Design the large gear of a toy quadcopter's rotor drive. It turns an upright propeller shaft from a motor lying at 90 degrees to it. Heights are from the ground, on the rotor axis.

The pinion's axis is at 8.5 mm. It has 11 teeth, module 0.3, 20 degrees, profile shift 0.3, tip radius 2.0 and root radius 1.32 mm, and covers radii from 4.15 to 6.15 mm. The motor's 1 mm shaft ends 2.6 mm from the rotor axis. The ratio is 36 to 11, with 0.1 mm of backlash.

The propeller shaft has a 1.7 mm knurl from 5.95 to 11.0 mm, and thickens to 1.97 mm above. A steel washer, 3.5 mm across, has its underside at 11.4 mm. A bronze bush, 3 mm across, ends at 5.2 mm.

Lift pulls up with 0.4 N, and a knock may push down. Torque peaks at 4.7 mN m; speed is 13,800 rpm. Yearly need: 800,000.

Meshing depth is what this gear lives by, so it should be set by a steady force. I put the teeth on top of the disc, under the pinion, and let the hub rise to the washer at 11.4 mm. Lift then holds the mesh at its right depth. A knock from above opens it, and a small boss under the disc lands on the bush after 0.2 mm.

PA6 is tough and wears little against an acetal pinion. It swells with damp, which the backlash has to absorb.

The 36 teeth stand between radii of 5.15 and 5.85 mm. Each changes shape along its length, because the crown moves faster at a larger radius. At the 5.4 mm pitch radius the peak load is 4.7 / 5.4 = 0.9 N.

The disc is 0.8 mm thick. The hub is 3.2 mm across at its top, clear of the motor's shaft by about 0.9 mm. Its 1.64 mm bore presses on the knurl, with a cone at the top for the thicker journal.

CAD program (CadQuery, mm):

```python
"""Crown gear. It lies under the pinion. Lift holds its hub against the washer, at the right depth of mesh; a push on the propeller opens the mesh and lands on the lower bush."""

import math
import cadquery as cq

DRAFT = 1.0
ARM_MID = 8.5
MODULE, PINION_TEETH, CROWN_TEETH, PINION_SHIFT, PRESSURE_ANGLE, BACKLASH = 0.3, 11, 36, 0.3, 20, 0.1
CROWN_RING, CROWN_TIP, CROWN_ROOT, CROWN_T, CROWN_HUB_D = (5.1, 5.9), 1.45, 2.15, 0.8, 3.2  # tip and root: under the motor's axis
LOWER_BUSH = (1.5, 3, 1.5)
LOWER_BUSH_Z = 3.7
WASHER_Z = 11.4
END_FLOAT = 0.2
CROWN_Z = ARM_MID - CROWN_ROOT - CROWN_T
KNURL_D = 1.7
KNURL_GRIP = 0.06
CROWN_SEAT = (CROWN_Z + 0.4, WASHER_Z - 0.4)


def tan(degrees):
    return math.tan(math.radians(degrees))


PINION_BASE_R = MODULE * PINION_TEETH / 2 * math.cos(math.radians(PRESSURE_ANGLE))


def pinion_half_tooth(radius):
    """Half the angle that an involute tooth of the pinion takes at that radius, in radians."""
    involute = lambda angle: math.tan(angle) - angle
    at_pitch = (math.pi / 2 + 2 * PINION_SHIFT * tan(PRESSURE_ANGLE) - BACKLASH / 2 / MODULE) / PINION_TEETH  # each gear gives half the backlash
    return at_pitch + involute(math.radians(PRESSURE_ANGLE)) - involute(math.acos(min(PINION_BASE_R / radius, 1)))


def crown_tooth_section(radius):
    """At each radius the crown's tooth is the rack that rolls on the pinion there."""
    rolling = radius * PINION_TEETH / CROWN_TEETH
    lean = math.tan(math.acos(PINION_BASE_R / rolling))
    half = lambda h: math.pi * radius / CROWN_TEETH - rolling * pinion_half_tooth(rolling) + (h - rolling) * lean - BACKLASH / 2
    points = [(radius, side * half(h), ARM_MID - h) for side, h in ((1, CROWN_TIP), (1, CROWN_ROOT), (-1, CROWN_ROOT), (-1, CROWN_TIP))]
    return cq.Wire.makePolygon([cq.Vector(*p) for p in points], close=True)


ring_top = ARM_MID - CROWN_ROOT
ring_r = CROWN_RING[1] + 0.025
bush_end = LOWER_BUSH_Z + LOWER_BUSH[2] + END_FLOAT
bush_r = (LOWER_BUSH[1] - 0.1) / 2
bore_r = (KNURL_D - KNURL_GRIP) / 2
lead_r = bore_r - 0.01  # the lead-in's radius at the top of the seat

# Ring, hub, lower boss and bore, turned in one
gear = (
    cq.Workplane("XZ")
    .polyline([
        (bore_r, bush_end),
        (bush_r, bush_end),
        (bush_r + (CROWN_Z - bush_end) * tan(10), CROWN_Z),
        (ring_r, CROWN_Z),
        (ring_r, ring_top),
        (CROWN_HUB_D / 2 + (WASHER_Z - ring_top) * tan(DRAFT), ring_top),
        (CROWN_HUB_D / 2, WASHER_Z),
        (lead_r + (WASHER_Z - CROWN_SEAT[1]) * tan(30), WASHER_Z),
        (bore_r, CROWN_SEAT[1] + (bore_r - lead_r) / tan(30)),
    ])
    .close()
    .revolve(360, (0, 0), (0, 1))
)

tooth = cq.Solid.makeLoft([crown_tooth_section(r) for r in (CROWN_RING[0] + 0.05, sum(CROWN_RING) / 2, CROWN_RING[1] - 0.05)], True)
teeth = cq.Workplane("XY").polarArray(0, 0, 360, CROWN_TEETH).eachpoint(lambda loc: tooth.moved(loc), True)

result = gear.union(teeth)
```
